One of two upright sides of a robot gripper's spine. It joins the cross-pieces and carries terminals and cable ties. Datum: centre of the lower end, x forward, z up.

- Top cross-piece: a round-ended ridge 6.97 × 46.97 mm, 1.1 mm high, centred at (0, 374); M4 screws at x −20, 0, 20.
- Three bulkheads: upright round-ended ridges 6.97 × 44.97 mm, 1.1 mm high, at x −10, z 41, 188 and 292; M4 screws 19 mm above and below each centre.
- Bottom cross-piece: M3 screws at x −20, 0, 20, z 4.5, heads flush.
- Outside: two terminal blocks, M3 at x −3, z 240 ± 28 and 129 ± 28.
- Inside: two tie saddles, M4 at (18, 236) and (18, 116).
- Load: 11.5 N m in the plate's plane in a hard stop.
- The ridges must fix the bulkheads' height, not the screws.
- Dry moulding shop. Ten a year.

Almost everything here is a hole pattern in a flat sheet, so I laser cut it from 3 mm aluminium 6061-T6, 52 × 380 mm.

The ridges need slots on the inner face. These are milled afterwards, 7 mm wide and 1 mm deep, which leaves 0.03 mm of play and 2 mm of metal under the screw heads. The 1.1 mm ridges bottom in them, with 0.1 mm left open at their shoulders.

Strength doesn't set the thickness. At the weakest row, across the top slot and its three screw holes, 11.5 N m over a section modulus of about 740 mm³ gives 16 MPa. The 3 mm is used by the details: six turns of M3 thread for the terminal blocks, and room for a countersink 1.75 mm deep that sinks the bottom screws flush.

The M4 holes are 4.5 mm, loose enough for the slots to do the locating. Six 15 mm holes run up the plate near its centreline.

The model, in FreeCAD:

```python
"""Near plate, drawn lying flat: y here is the brief's z, and z runs from the inner face (0) to the outer."""

import FreeCAD as App
import Part
from FreeCAD import Vector

CLEAR = {2: 2.4, 2.5: 2.9, 3: 3.4, 4: 4.5, 5: 5.5, 6: 6.6}
SINK_D = 6.9
SPINE_L = 380
SPINE_W = 52
SIDE_T = 3
STATION_Z = (292, 188, 41)
END_SCREW_X = (-20, 0, 20)
TOP_T = 12
BOTTOM_SCREW_Z = 4.5
WINDOW_D, WINDOW_X, WINDOW_Z = 15, 2, (41, 89, 141, 188, 292, 333)
MORTISE_W = 7
MORTISE = 1
BULKHEAD_X = -14
BULKHEAD_T = 8
BULKHEAD_SCREW_Z = 19
TERMINAL_X = -3
TERMINAL_Z = (240, 129)
TERMINAL_EAR = 28
LOOP_MOUNTS = ((18, 236), (18, 116))
SIDES = (-1, 1)


def through(d, depth, x, y):
    return Part.makeCylinder(d / 2, depth, Vector(x, y, 0))


def countersunk(depth, x, y):
    sink = (SINK_D - CLEAR[3]) / 2
    cone = Part.makeCone(CLEAR[3] / 2, SINK_D / 2, sink, Vector(x, y, depth - sink))
    return through(CLEAR[3], depth, x, y).fuse(cone)


TOP_SCREWS = [(x, SPINE_L - TOP_T / 2) for x in END_SCREW_X]
BOTTOM_SCREWS = [(x, BOTTOM_SCREW_Z) for x in END_SCREW_X]
BULKHEAD_SCREWS = [(BULKHEAD_X + BULKHEAD_T / 2, z + s * BULKHEAD_SCREW_Z) for z in STATION_Z for s in SIDES]
TERMINAL_SCREWS = [(TERMINAL_X, z + s * TERMINAL_EAR) for z in TERMINAL_Z for s in SIDES]


def slot(start, end, width):
    """A round-ended slot face between two centres."""
    a, b = Vector(*start), Vector(*end)
    along = (b - a).normalize()
    tip = along * (width / 2)
    side = Vector(-along.y, along.x, 0) * (width / 2)
    return Part.Face(Part.Wire([
        Part.LineSegment(a - side, b - side).toShape(),
        Part.Arc(b - side, b + tip, b + side).toShape(),
        Part.LineSegment(b + side, a + side).toShape(),
        Part.Arc(a + side, a - tip, a - side).toShape(),
    ]))


def mortises():
    slots = [slot(TOP_SCREWS[0], TOP_SCREWS[-1], MORTISE_W)]
    for low, high in zip(BULKHEAD_SCREWS[::2], BULKHEAD_SCREWS[1::2]):
        slots.append(slot(low, high, MORTISE_W))
    return slots


threads = TERMINAL_SCREWS
anchors = LOOP_MOUNTS
m = 4

plate = Part.makeBox(SPINE_W, SPINE_L, SIDE_T, Vector(-SPINE_W / 2, 0, 0))
holes = [through(WINDOW_D, SIDE_T, WINDOW_X, z) for z in WINDOW_Z]
holes += [through(CLEAR[4], SIDE_T, x, y) for x, y in TOP_SCREWS + BULKHEAD_SCREWS]
holes += [through(CLEAR[m], SIDE_T, x, y) for x, y in anchors]
holes += [through(3, SIDE_T, x, y) for x, y in threads]
plate = plate.cut(holes)
plate = plate.cut([face.extrude(Vector(0, 0, MORTISE)) for face in mortises()])
plate = plate.cut([countersunk(SIDE_T, x, y) for x, y in BOTTOM_SCREWS])

result = plate.removeSplitter()
Part.show(result)
```
